Behind the rubber pad of a stone clamp sits a steel plate that spreads the grip. Datum: middle of the plate's lower edge.

- Front: a rubber pad 105 mm wide is bonded on, reaching from y = -5 to 91, with its upper corners cut at 7 mm.
- Below: a flat bar is welded along the lower edge.
- Rear: a 10 mm thick lug is welded upright on the centreline, from y = 3 to 77.
- A spring 16 mm in diameter rises from the lug. When the pad tilts it leans forward through the plate's plane, above y = 77.
- Squeeze: 5.15 kN spread over the pad. Twice that must leave no permanent set.
- Drag along the face: 1.375 kN.
- Outdoors; 4,000 a year.

The plate is a pair of wings either side of the lug. Each overhangs 47.5 mm and carries 2.33 kN at a mean lever of 23.75 mm, or 55 N·m. Near the lug only 77 mm of height is left below the spring's notch. At 6 mm thick that section has 462 mm³, so the stress is 120 MPa, and 240 at double load. Mild steel S235 would just yield; S355 does not. A 4 mm plate would see 540 MPa and bend.

I laser cut it flat, 105 x 91 mm, with the pad's cut corners. The notch is 24 mm wide from y = 77 to the top edge, giving the spring 4 mm each side, with 3 mm radii in its corners. The welds stay on the rear and lower edge, and the front is masked during coating for the bond. Drag over some 9,170 mm² is only 0.15 MPa.

The part in CadQuery (millimetres):

```python
"""Backing plate."""

import cadquery as cq

HEIGHT = 191  # centre bolt above the pads' lower edge
PAD_PIN = (-118.5, -144)
BACKING_T = 6
NOTCH_W = 24
NOTCH_Y = 35
LEDGE_T = 5
PAD_L = 105
PAD_H = 96
PAD_CLIP = 7
PAD_FOOT = -HEIGHT - PAD_PIN[1]

notch = (
    cq.Workplane("XY", origin=(0, NOTCH_Y - PAD_FOOT - LEDGE_T, 0))
    .box(NOTCH_W, PAD_H, BACKING_T, centered=(True, False, False))
    .edges("|Z")
    .fillet(BACKING_T / 2)
)

plate = (
    cq.Workplane("XY")
    .box(PAD_L, PAD_H - LEDGE_T, BACKING_T, centered=(True, False, False))
    .edges("|Z")
    .edges(">Y")
    .chamfer(PAD_CLIP)
    .cut(notch)
)

result = plate
```
